Part: the lid of a small gear case that drives the brush roller of a robot vacuum. It also supports two of the gears.

Datum: the centre of the motor's face; x along the gear train, z away from the motor, in mm.
- The case's rim lies at z = 12.2. Its outline wraps circles of radius 13.8 at x = 0, 17.7 at x = 18 and 14.3 at x = 37.6.
- Fixing points at (18, ±20).
- The motor's shaft ends at z = 12.
- At x = 18 a fixed 2 mm steel pin ends at z = 13. Its gear is 30.6 mm across, with its face at z = 11.1. The pin's end loads the lid with up to 15 N.
- At x = 37.6 a nylon gear has its face at z = 7.5 and a 4 mm spigot up to z = 11.5. It turns at 1,200 rpm, with 3 N in normal running and 10 N when jammed.
- Nothing may pass z = 16.
- Greased, some dust. Quantity: 100,000 a year.

One gear runs directly in this lid, so the material has to be a bearing as well as a cover. Acetal runs well against nylon. The 4 mm spigot is carried over 3.8 mm: 3 N/(4 × 3.8) = 0.2 MPa at 0.25 m/s, a light duty for a greased plastic bearing.

The plate is 1.8 mm thick and follows the case's outline. A 7.2 mm boss reaches in to z = 7.7, leaving 0.2 mm to the gear's face, and its 4.2 mm bore gives the spigot running play. A short 5 mm boss holds the steel pin in a blind hole, so nothing leaks there. It too stops 0.2 mm short of its gear.

Two 2.5 mm holes in rounded ears take long 2.2 mm screws, whose heads end just below z = 16. Both bosses point the same way, so the mould opens straight, without slides.

The part in CadQuery (millimetres):

```python
"""Roller gear cover."""

from math import acos, cos, degrees, radians, sin
import cadquery as cq

THIN = 1.8
DRAFT = 1
SEAT_DRAFT = 0.52
SMALL_SCREW = 2.2  # thread-forming screws for plastics
CLEARANCE = {SMALL_SCREW: 2.5}
SIDES = (1, -1)  # the two sides of the gear train, +y and -y
ROLLER_STAGE_1, ROLLER_STAGE_2 = (0.5, 12, 60), (0.8, 21, 28)
GEAR_PIN = 2


def centres(stage):
    return stage[0] * (stage[1] + stage[2]) / 2


ROLLER_PIN = centres(ROLLER_STAGE_1)
ROLLER_TRAIN = ROLLER_PIN + centres(ROLLER_STAGE_2)
ROLLER_CASE_T = 12.2
ROLLER_CASE_SCREWS = [(ROLLER_PIN, s * 20) for s in SIDES]


def belt(workplane, first, middle, last):
    """The outline round a row of three circles (x, radius) on the X axis."""
    (x0, r0), (x1, r1), (x2, r2) = first, middle, last
    turn0 = degrees(acos((r0 - r1) / (x1 - x0)))
    turn1 = degrees(acos((r1 - r2) / (x2 - x1)))
    return (
        workplane.moveTo(*polar(r0, turn0, (x0, 0)))
        .threePointArc((x0 - r0, 0), polar(r0, -turn0, (x0, 0)))
        .lineTo(*polar(r1, -turn0, (x1, 0)))
        .threePointArc(polar(r1, -(turn0 + turn1) / 2, (x1, 0)), polar(r1, -turn1, (x1, 0)))
        .lineTo(*polar(r2, -turn1, (x2, 0)))
        .threePointArc((x2 + r2, 0), polar(r2, turn1, (x2, 0)))
        .lineTo(*polar(r1, turn1, (x1, 0)))
        .threePointArc(polar(r1, (turn0 + turn1) / 2, (x1, 0)), polar(r1, turn0, (x1, 0)))
        .close()
    )


def polar(r, angle, about=(0, 0)):
    return about[0] + r * cos(radians(angle)), about[1] + r * sin(radians(angle))


def discs(d, points, start, end, draft=0):
    """Round solids from start to end, which narrow toward the end by the draft."""
    return (
        cq.Workplane("XY", origin=(0, 0, start))
        .pushPoints(points)
        .circle(d / 2)
        .extrude(end - start, taper=draft)
    )


def make_roller_gear_cover():
    top = ROLLER_CASE_T
    plate = belt(
        cq.Workplane("XY", origin=(0, 0, top)),
        (0, 13.8), (ROLLER_PIN, 17.7), (ROLLER_TRAIN, 14.3),
    ).extrude(THIN)
    return (
        plate.union(discs(5.6, ROLLER_CASE_SCREWS, top, top + THIN))
        .union(discs(5, [(ROLLER_PIN, 0)], top, 11.3, DRAFT))
        .union(discs(7.2, [(ROLLER_TRAIN, 0)], top, 7.7, DRAFT))
        .cut(discs(4.2, [(ROLLER_TRAIN, 0)], 7.7, top, SEAT_DRAFT))
        .cut(discs(GEAR_PIN + 0.02, [(ROLLER_PIN, 0)], 11, 13.05))
        .cut(discs(CLEARANCE[SMALL_SCREW], ROLLER_CASE_SCREWS, top, top + THIN))
    )


result = make_roller_gear_cover()
```
